This link joins a robot's shoulder (J2) to its elbow (J3), beside both, 400 a year. Datum: J2's axis at its hub's face. That hub is 80 mm across, with eight M8 on a 60 mm circle and a 5 mm pin. J3 lies 365 mm up; its hub, 63 mm with eight M6 on 46 mm and a 5 mm pin, faces out 2 mm nearer the shoulder. Shoulder and elbow end 13 and 27 mm before their hub faces. Round the hubs stand the reducers' cases, 113 and 86 mm across, which end 4 mm before the hub faces; round J3's lies the ring that carries its stop dog, 106 mm across, which comes no nearer to the hub's face. Fixed stop dogs reach 22 and 9 mm past those faces, at radii of 44 to 57 and 34 to 53 mm. J2's dog points back and down at 45° and spans about 45°; J3's points straight away from the forearm and spans about 17°. J2 swings 135° forward and 100° back, J3 169° and 119°. Peak torques are 425 and 214 N m. A shoulder ledge lies 92 mm below J2. A cable loom runs inside, and two M8 studs stand outside, 98 mm apart, 224 mm up. Covers will be designed to suit.

A hollow, curved link at this volume suits a sand casting, in A356 heat treated to T6. The wall is 5.5 mm. Midway the section is roughly 110 by 68 mm, and 425 N m stresses it to only about 10 MPa.

The hubs lie deep inside, so a cup reaches in to each from the outer side. Their floors are 17 and 15 mm thick, and the screws are driven through them. At J2 I sink 16.5 mm seats down the cup's wall for M8 washers, because bare heads would dent the casting.

Round each cup runs a milled channel for the stop dog. It ends in flat lugs, with room and pin holes for a buffer at each end. The openings toward shoulder and elbow are 137 and 129 mm wide, with smooth rims for the loom.

The arm's back is hollowed between the joints to clear the ledge when it swings back. The open cups give access to the screws, two 22 mm holes to the loom. The studs get 24 mm bosses inside.

The part in build123d (millimetres):

```python
"""Upper arm. The origin is on J2's axis, 88 mm from its hub's face toward the shoulder; z runs up to J3, x to the back, and -y away from the shoulder."""

import functools
import math
from collections import namedtuple
from itertools import accumulate
from build123d import *

UPPER_ARM = 365
LEAN = 32
STOCK, DRAFT, LEAD = 2.5, 1.5, 0.5  # machining stock and draft of the castings, lead-in of every seat
PITCH = {3: 0.5, 4: 0.7, 5: 0.8, 6: 1, 8: 1.25, 16: 1}  # M16 is the fine thread of panel parts
CLEAR = {3: 3.4, 4: 4.5, 5: 5.5, 6: 6.6, 8: 9, 10: 12}


def near(y, x=0, z=0):
    """Looks toward -y; its coordinates are x and z."""
    return Plane((x, y, z), (1, 0, 0), (0, -1, 0))


def far(y, x=0, z=0):
    """Looks toward +y; its coordinates are x and -z."""
    return Plane((x, y, z), (1, 0, 0), (0, 1, 0))


def rear(x, y=0, z=0):
    """Looks toward +x; its coordinates are y and z."""
    return Plane((x, y, z), (0, 1, 0), (1, 0, 0))


def polar(r, angle, centre=(0, 0)):
    return (centre[0] + r * math.cos(math.radians(angle)), centre[1] + r * math.sin(math.radians(angle)))


def bolt_circle(d, count, start=None):
    return [polar(d / 2, (180 / count if start is None else start) + 360 * k / count) for k in range(count)]


def oblong(x0, x1, y0, y1, r=0):
    return [(x, y, r) for x, y in ((x0, y0), (x1, y0), (x1, y1), (x0, y1))]


def sketch(outline):
    """A polygon; a third number at a corner is its radius."""
    with BuildSketch(mode=Mode.PRIVATE) as shape:
        Polygon(*[p[:2] for p in outline], align=None)
        for x, y, *radius in outline:
            if radius and radius[0]:
                fillet(shape.vertices().sort_by_distance((x, y, 0))[0], radius[0])
    face = shape.sketch.face()
    return face if face.normal_at().Z > 0 else -face


def revolved(profile, plane=Plane.XY, sweep=360):
    """A profile of (radius, height) turned about the plane's normal."""
    return plane.location * Solid.revolve(Plane.XZ.location * sketch(profile), sweep, Axis.Z)


def prism(outline, plane, depth, taper=0):
    """An outline drawn along the plane's normal; it narrows by the taper."""
    with BuildPart(mode=Mode.PRIVATE) as part:
        extrude(sketch(outline), depth, taper=taper)
    return plane.location * part.part.solid()


def post(plane, d, height, taper=0, at=(0, 0)):
    """A round boss or hole from the plane, outward or (negative) inward; it narrows by the taper."""
    tip = d / 2 - abs(height) * math.tan(math.radians(taper))
    return revolved([(0, 0), (d / 2, 0), (tip, height), (0, height)], plane.shift_origin(plane.from_local_coords(at)))


def eased(rows, count):
    """Rows at even steps, on curves that pass through the given rows and never overshoot them."""
    steps = [math.hypot(b[0] - a[0], max(abs(v - u) for u, v in zip(a[1:], b[1:]))) for a, b in zip(rows, rows[1:])]
    rates = [[(v - u) / h for u, v in zip(a, b)] for a, b, h in zip(rows, rows[1:], steps)]
    slopes = [rates[0], *([2 * p * q / (p + q) if p * q > 0 else 0 for p, q in zip(a, b)] for a, b in zip(rates, rates[1:])), rates[-1]]
    out = []
    for i in range(count):
        s, k = i * sum(steps) / (count - 1), 0
        while k < len(steps) - 1 and s > steps[k]:
            s, k = s - steps[k], k + 1
        t, h = s / steps[k], steps[k]
        blend = ((1 + 2 * t) * (1 - t) ** 2, t * t * (3 - 2 * t), t * (1 - t) ** 2 * h, t * t * (t - 1) * h)
        out.append([sum(w * v for w, v in zip(blend, column)) for column in zip(rows[k], rows[k + 1], slopes[k], slopes[k + 1])])
    return out


def lofted(section, rows, count=10):
    """A smooth solid through closed splines; section turns a row into the points of one."""
    loops = [[Vector(p) for p in section(*row)] for row in eased(rows, count)]
    guide = loops[count // 3]
    knots = [0, *accumulate((b - a).length for a, b in zip(guide, guide[1:] + guide[:1]))]
    return Solid.make_loft([Wire([Edge.make_spline(loop, periodic=True, parameters=knots)]) for loop in loops])


class Facing(namedtuple("Facing", "what plane d inner over spots", defaults=(0, STOCK + 1, [(0, 0)]))):
    """A round face: all that stands up to `over` above it goes. `inner` is the hole already in its middle."""

    def solids(self):
        return [post(self.plane, self.d, self.over, at=spot) for spot in self.spots]


class Pad(namedtuple("Pad", "what plane w h r over", defaults=(STOCK + 1,))):
    """An oblong face or pocket with round corners."""

    def solids(self):
        return [prism(oblong(-self.w / 2, self.w / 2, -self.h / 2, self.h / 2, self.r), self.plane, self.over)]


class Seat(namedtuple("Seat", "what plane d depth inner fit", defaults=(0, True))):
    """A bore with a lead-in, finished H7 if it is a fit."""

    def solids(self):
        r = self.d / 2
        return [revolved([(0, 1), (r + LEAD, 1), (r + LEAD, 0), (r, -LEAD), (r, -self.depth), (0, -self.depth)], self.plane)]


class Groove(namedtuple("Groove", "what plane inner outer depth start end beyond")):
    """A channel between two radii. Each end is a flat that lies `beyond` the radius at its angle; the cutter leaves its radius in the corners."""

    cutter = 12.7

    def track(self, radius):
        """Four points on the way of the cutter's centre at this radius."""
        more = math.degrees(math.asin((self.beyond - self.cutter / 2) / radius))
        return [polar(radius, self.start - more + (self.end - self.start + 2 * more) * k / 3) for k in range(4)]

    def outline(self):
        inside, outside = self.track(self.inner + self.cutter / 2), self.track(self.outer - self.cutter / 2)
        with BuildSketch(mode=Mode.PRIVATE) as channel:
            with BuildLine():
                ThreePointArc(outside[0], outside[1], outside[3])
                Line(outside[3], inside[3])
                ThreePointArc(inside[3], inside[1], inside[0])
                Line(inside[0], outside[0])
            make_face()
            offset(amount=self.cutter / 2)
        return channel.face()

    def solids(self):
        return [self.plane.location * Solid.extrude(Pos(0, 0, -self.depth) * self.outline(), (0, 0, self.depth + 1))]


class Holes(namedtuple("Holes", "what plane spots d depth kind through jig", defaults=("drill", False, False))):
    """Drilled, tapped, reamed or flat-bottomed holes; those beyond the mill's reach are drilled in a jig."""

    @property
    def drill(self):
        return round({"tap": self.d - PITCH.get(self.d, 0), "ream": self.d - 0.2}.get(self.kind, self.d), 1)

    @property
    def drilled(self):
        return self.depth + {"tap": 3 * PITCH.get(self.d, 0), "ream": not self.jig}.get(self.kind, 0)

    def solids(self):
        r, core = self.d / 2, self.drill / 2
        if self.through or self.kind == "flat":
            floor = [(r, -self.depth - self.through), (0, -self.depth - self.through)]
        else:
            floor = [*dict.fromkeys([(r, -self.depth), (core, -self.depth), (core, -self.drilled)]), (0, -self.drilled - 0.6 * core)]
        hole = revolved([(0, 0.5), (r, 0.5), *floor])
        return [self.plane.location * Pos(*spot) * hole for spot in self.spots]


def zero_mark(joint, point, way):
    """One of two dimples that face each other across a joint's seam in the mastering pose: the upper arm 32 degrees back from upright, the forearm level."""
    return Holes(f"{joint} zero mark", Plane(point, z_dir=way), [(0, 0)], 3, 0.5, jig=True)


def machine(cuts):
    """Takes the features out of the part that is being built."""
    for cut in cuts:
        add(cut.solids(), mode=Mode.SUBTRACT, clean=False)


WIDE_TIGHT = 0.02
Gear = namedtuple("Gear", "size ratio flange thick circle screw count pilot back body length clear hub hub_thick hub_bore hub_circle hub_screw hub_count cavity grams")
J2_GEAR = Gear(32, 120, 138, 12, 125, 6, 8, 90, 3, 113, 58, 4, 80, 20, 16, 60, 8, 8, 76, 3200)
J3_GEAR = Gear(25, 160, 107, 10, 96, 5, 8, 82, 3, 86, 44, 4, 63, 16, 16, 46, 6, 8, 60, 1500)
J5_GEAR = Gear(17, 100, 78, 10, 70, 3, 6, 0, 0, 62, 17.5, 1, 56, 8, 36, 46, 3, 6, 42, 420)
J6_GEAR = Gear(17, 50, 62, 13, 54, 3, 6, 46, 9, 62, 14, 1, 44, 9, 16, 31.5, 3, 6, 40, 270)
SPIGOT = 3
DOWEL = 5
WRIST_BELT_RISE = 10  # degrees; it turns the J5 hub's screws, which are not in this arm


def hub_bolts(gear):
    """The places of a hub's screws; J5 and J6, which are not in this arm, have patterns of their own."""
    if gear is J6_GEAR:
        return [polar(gear.hub_circle / 2, side + angle) for side in (0, 180) for angle in (-22.5, 22.5, 90)]
    return bolt_circle(gear.hub_circle, gear.hub_count, -WRIST_BELT_RISE if gear is J5_GEAR else None)


def hub_dowel(gear):
    return [polar(gear.hub_circle / 2, 150 - WRIST_BELT_RISE if gear is J5_GEAR else 0)]


COVER_THREAD = 8
OVERRUN = 0.5
CLAMP_REACH = 12
DRUM_R = 76
DRUM_NEAR = -75
J2_FLANGE_Y = -30
J2_HUB_Y = J2_FLANGE_Y - J2_GEAR.length
ARM_WALL, ARM_WEB, ARM_EDGE = 5.5, 8, 7
ARM_J2_Y, ARM_J3_Y = DRUM_NEAR - 1, -60  # its faces toward shoulder and elbow
STATIONS = (45, 95, 160, 225, 280, 325)
ARM = [(-54, 72, 65, 57, 56, 56, 59, 64, 68, 51, 43.5, 53), (-84, 76, 70, 64, 63, 63, 64, 69, 72, 56.5, 48.5, 60), (-108, 75, 69, 63, 61, 60, 61, 65, 68, 55.5, 47.5, 57.5),
       (-130, 73, 66, 59, 54, 52, 51, 54, 57, 54, 46, 52), (-152, 68, 61, 51, 44, 40, 38, 39, 41, 51, 42, 40), (-168, 61, 53, 42, 35, 31, 28, 27, 28, 42, 35, 31), (-180, 52, 45, 34, 28, 24, 21, 19, 19, 34, 28, 24)]
ARM_FACE = [(-173, -100), (-175, -40), (-173, 10), (-162, 75), (-146, 150), (-137, 230), (-136, 320), (-136, 460)]  # y and z of the outer face
LOWER_RIM, LOWER_R, LOWER_SCREWS = near(-153, 13, -12), 97, [(-57, 70), (15, 89), (4, -45)]
UPPER_RIM, UPPER_R, UPPER_SCREWS = near(-127, 3, 385), 83, [(-36, -58), (31, -67), (7, 28)]
STUDS, STUD_Y = [(-49, 224), (49, 224)], -130
STUD_BOSS, STUD_BOSS_DEEP = 24, 24  # inside the arm, round a stud's seat and behind its thread
J3_FLANGE_Y = -42
J3_HUB_Y = J3_FLANGE_Y - J3_GEAR.length
Cup = namedtuple("Cup", "gear z hub_y floor rim_y disc neck bore face_y opening")
J2_CUP = Cup(J2_GEAR, 0, J2_HUB_Y, 17, LOWER_RIM.origin.Y, 45, 46, 37.5, ARM_J2_Y, 68.5)
J3_CUP = Cup(J3_GEAR, UPPER_ARM, J3_HUB_Y, 15, UPPER_RIM.origin.Y, 42.5, 36, 30, ARM_J3_Y, 64.5)
J2_WASHER_SEAT = 16.5  # sunk down the cup's wall to its floor, for an ISO 7089 M8 washer
J2_RANGE, J3_RANGE = (-135 - LEAN, 100 - LEAN), (90 + LEAN - 169, 90 + LEAN + 119)
Stop = namedtuple("Stop", "cup angle outer buffer thick turn ear ends")
J2_DOG_ANGLE = -45
J2_STOP = Stop(J2_CUP, J2_DOG_ANGLE, 57, 24, 25, 36.5, (-118, 41), (-J2_DOG_ANGLE - LEAN - J2_RANGE[1] - OVERRUN, -J2_DOG_ANGLE - LEAN - J2_RANGE[0] + OVERRUN))
J3_STOP = Stop(J3_CUP, 0, 51, 12, 12, 16.5, (-95, 16), (-LEAN + J3_RANGE[0] - OVERRUN, -LEAN + J3_RANGE[1] + OVERRUN))
BUFFER_SUNK, BUFFER_PIN, BUFFER_PIN_IN = 0.5, (4, 18), 6.5  # how far a buffer lies under the cup's end; its pin, and how deep that is in the cup
LOWER_CLAMP, UPPER_CLAMP = ((-22, 58), 230), ((-10, 316), 145)
ARM_EARTH = (6, 66)  # under the lower cover


def arm(y, r2, *rest):
    widths, r3, hollow = rest[:6], rest[6], rest[7:]
    fore, back = ([*(polar(r2, a) for a in (-67.5, -45, -22.5, 0)), *zip(side, STATIONS), *(polar(r3, a, (0, UPPER_ARM)) for a in (0, 22.5, 45, 67.5))] for side in (widths, (widths[0], *hollow, *widths[4:])))
    return [(x, y, z) for x, z in [*back[6:], (0, UPPER_ARM + r3), *((-x, z) for x, z in fore[::-1]), (0, -r2), *back[:6]]]


def arm_rows(wall):
    """The rows of the outside, moved in by a wall that is measured square to the slope."""
    pairs = [(ARM[max(k - 1, 0)], ARM[min(k + 1, len(ARM) - 1)]) for k in range(len(ARM))]
    return [(row[0], *(row[i] - wall * math.hypot(1, (b[i] - a[i]) / (b[0] - a[0])) for i in range(1, len(row)))) for row, (a, b) in zip(ARM, pairs)]


@functools.cache
def arm_body(wall=0):
    """The arm with its covers on; with a wall, the room inside them."""
    face = [(y + wall, z) for y, z in ARM_FACE]
    with BuildPart() as body:
        add(lofted(arm, arm_rows(wall), 7))
        with BuildSketch(rear(-100)) as side:
            with BuildLine():
                Spline(*face)
                Polyline(face[-1], (ARM_J3_Y + STOCK, 460), (ARM_J3_Y + STOCK, 300))
                Spline((ARM_J3_Y + STOCK, 300), (ARM_J2_Y - 1, 205), (ARM_J2_Y - 1, 120), (ARM_J2_Y + STOCK, 60), tangents=[(0, -1)] * 4)
                Polyline((ARM_J2_Y + STOCK, 60), (ARM_J2_Y + STOCK, -100), face[0])
            make_face()
        extrude(side.sketch, 200, dir=(1, 0, 0), mode=Mode.INTERSECT)
    return body.part


def cup_recess(cup):
    return post(far(cup.rim_y - 30, 0, cup.z), 2 * cup.bore + 4, cup.hub_y - cup.floor - STOCK - cup.rim_y + 30, DRAFT)


@functools.cache
def arm_skin():
    with BuildPart() as skin:
        add(arm_body())
        fillet(skin.faces().sort_by(Axis.Y)[0].edges(), ARM_EDGE)
        inner = [edge for edge in skin.edges() if edge.center().Y > ARM_J2_Y - 2]
        fillet([edge for edge in inner if abs(edge.center().Z - UPPER_ARM / 2) + abs(edge.center().X) > 150 or abs(edge.center().X) > 55], 4)
        for rim, r in ((LOWER_RIM, LOWER_R), (UPPER_RIM, UPPER_R)):
            add(post(rim.offset(STOCK), 2 * (r - STOCK), 30, -DRAFT), mode=Mode.SUBTRACT)
        add([cup_recess(J2_CUP), cup_recess(J3_CUP)], mode=Mode.SUBTRACT)
        add([post(near(STUD_Y + 18), 16, 19.5, DRAFT, spot) for spot in STUDS])
    return skin.part


@functools.cache
def arm_room():
    w, low, high = ARM_WALL, J2_CUP.rim_y + ARM_WEB, J3_CUP.rim_y + ARM_WEB
    side = [(low, -100), (low, 125, 40), (-140, 150, 200), (-131, 225, 200), (-130, 288, 4), (high, 296, 4), (high, 460), (ARM_J3_Y - w, 460), (ARM_J3_Y - w, 290, 60), (ARM_J2_Y - w - 1, 220, 60), (ARM_J2_Y - w - 1, -100)]
    with BuildPart() as room:
        add(lofted(arm, arm_rows(w), 7))
        add(prism(side, rear(-100), 200), mode=Mode.INTERSECT)
        for stop in (J2_STOP, J3_STOP):
            cup, (back, half) = stop.cup, stop.ear
            end, floor = cup.hub_y + SPIGOT + STOCK, cup.hub_y - cup.floor
            add(post(far(-88, 0, cup.z), 2 * (cup.opening - 2), 62))
            add(revolved([(0, end), (cup.disc, end), (cup.disc, floor + 2, 2), (cup.neck, floor - 6, 4), (cup.neck + 1, cup.rim_y), (0, cup.rim_y)], far(0, 0, cup.z)), mode=Mode.SUBTRACT)
            ear = [(cup.disc - 4, end), (stop.outer, end), (stop.outer, back, 3), (cup.disc - 4, back)]
            add(revolved(ear, Plane(far(0, 0, cup.z).location * Rot(0, 0, sum(stop.ends) / 2 + 180 - half)), 2 * half), mode=Mode.SUBTRACT)
        add([post(near(STUD_Y + STUD_BOSS_DEEP), STUD_BOSS, STUD_BOSS_DEEP + 10, 0, spot) for spot in STUDS], mode=Mode.SUBTRACT)
    return room.part


def channel(joint, stop):
    cup, (first, last) = stop.cup, stop.ends
    return Groove(f"{joint} stop", far(cup.hub_y + SPIGOT, 0, cup.z), cup.gear.hub / 2 + 2, stop.outer + Groove.cutter / 2, stop.thick + BUFFER_SUNK, first - stop.turn, last + stop.turn, stop.buffer / 2)


def buffer_pin(stop):
    """Where the pin stands in a buffer: close to its tail, which looks along y."""
    return (channel("", stop).inner + 5, stop.buffer / 2 - 6)


def buffer_pin_holes(joint, stop):
    way, (x, y) = channel(joint, stop), buffer_pin(stop)
    spots = [polar(y, angle + side, polar(x, angle)) for angle, side in ((way.start, -90), (way.end, 90))]
    return Holes(f"{joint} buffer pins", way.plane.offset(-way.depth), spots, BUFFER_PIN[0] - WIDE_TIGHT, BUFFER_PIN_IN, "ream", jig=True)


def cup_cuts(joint, stop):
    cup = stop.cup
    end, hub, floor = (far(y, 0, cup.z) for y in (cup.hub_y + SPIGOT, cup.hub_y, cup.hub_y - cup.floor))
    return [
        Seat(f"smooth rim round the {joint} harness loop", far(cup.face_y, 0, cup.z), 2 * cup.opening, ARM_WALL + 2, 2 * (cup.opening - 2), False),
        Facing(f"end of the {joint} cup", end, 2 * stop.outer + 6),
        Seat(f"{joint} hub", end, cup.gear.hub, SPIGOT),
        channel(joint, stop),
        buffer_pin_holes(joint, stop),
        Holes(f"{joint} hub screws", hub, hub_bolts(cup.gear), CLEAR[cup.gear.hub_screw], cup.floor + STOCK, through=True),
        Holes(f"way to the {joint} hub cap and shaft screw", hub, [(0, 0)], cup.gear.hub_bore + 4, cup.floor + STOCK, through=True),
        Holes(f"{joint} dowel", hub, hub_dowel(cup.gear), DOWEL - WIDE_TIGHT, 7.5, "ream"),
        Facing(f"floor of the {joint} cup", floor.reverse(), 2 * cup.bore - 1),
    ]


def clamp_cuts(rim, clamp):
    loop, way = clamp
    face = near(rim.origin.Y)
    return [Facing("hand hole for the harness", near(rim.origin.Y + ARM_WEB + 2, *polar(-4, way, loop)), 22, over=ARM_WEB + 2), Holes("harness clamp", face, [polar(CLAMP_REACH, way, loop)], 4, ARM_WEB, "tap", True)]


ARM_CUTS = [
    Pad("face toward the shoulder", far(ARM_J2_Y, 0, 10), 170, 200, 10, 4),
    Pad("face toward the elbow", far(ARM_J3_Y, 0, UPPER_ARM - 12), 170, 196, 10, 4),
    *cup_cuts("J2", J2_STOP),
    *cup_cuts("J3", J3_STOP),
    Holes("seats of the J2 hub washers", near(J2_CUP.rim_y), hub_bolts(J2_GEAR), J2_WASHER_SEAT, J2_CUP.hub_y - J2_CUP.floor - J2_CUP.rim_y, "flat"),
    zero_mark("J2", (0, ARM_J2_Y, DRUM_R + 4), (0, 1, 0)),
    zero_mark("J3", (0, ARM_J3_Y, UPPER_ARM - DRUM_R), (0, 1, 0)),
    Facing("seat of the lower cover", LOWER_RIM, 2 * LOWER_R, 0, 20),
    Facing("seat of the upper cover", UPPER_RIM, 2 * UPPER_R, 0, 12),
    *clamp_cuts(LOWER_RIM, LOWER_CLAMP),
    *clamp_cuts(UPPER_RIM, UPPER_CLAMP),
    Holes("earth", near(LOWER_RIM.origin.Y), [ARM_EARTH], 4, ARM_WEB, "tap", True),
    Holes("lower cover", LOWER_RIM, LOWER_SCREWS, 3, COVER_THREAD, "tap", True, True),
    Holes("upper cover", UPPER_RIM, UPPER_SCREWS, 3, COVER_THREAD, "tap", True, True),
    Holes("seats of the studs", near(STUD_Y - 9), STUDS, 16, 9, "flat"),
    Holes("studs", near(STUD_Y), STUDS, 8, 14, "tap"),
]

with BuildPart() as link:
    add(arm_skin())
    add(arm_room(), mode=Mode.SUBTRACT)
    machine(ARM_CUTS)

result = link.part
```
